In a clip-feeding machine, a spring must press on the side of a slowly turning 12 mm steel shaft, and this small piece carries the push from one to the other. It slides in an 8.5 mm bore in an acetal housing, square to the shaft, and follows it 1 mm either way. The spring is 7.6 mm outside and 6 mm inside, 22 mm long as fitted, and gives about 10 N; behind it an adjusting screw can stand 32 to 40 mm from the shaft's surface. Nobody will oil it, flour dust is about, and the yearly need is 150.

With no oil, the piece itself has to be the bearing. Acetal runs dry on steel at this load and speed, and a worn plunger costs less than a worn shaft. It is turned from rod in one go, with no finish.

The body is 8.3 mm across, which leaves 0.2 mm of play in the bore for dust. It is 14 mm long, 1.7 times its diameter, to keep it from tilting and jamming as the shaft drags on its face. With the 22 mm spring behind it, the screw stands 36 mm from the shaft, in the middle of its range, so the push can be raised or eased.

A 5 mm spigot, 6 mm long, enters the spring with 0.5 mm to spare all round and keeps it central. The shoulder around the spigot takes the spring's end. The front edge has a 0.5 mm chamfer.

CAD program (OpenSCAD, mm):

```openscad
// Plunger.

$fn = 96;

PLUNGER_D = 8;
PLUNGER_L = 14;

r = PLUNGER_D / 2 + 0.15;

rotate_extrude()
    polygon([
        [0, 0],
        [r - 0.5, 0],
        [r, 0.5],
        [r, PLUNGER_L],
        [2.5, PLUNGER_L],
        [2.5, PLUNGER_L + 5.5],
        [2, PLUNGER_L + 6],
        [0, PLUNGER_L + 6],
    ]);
```
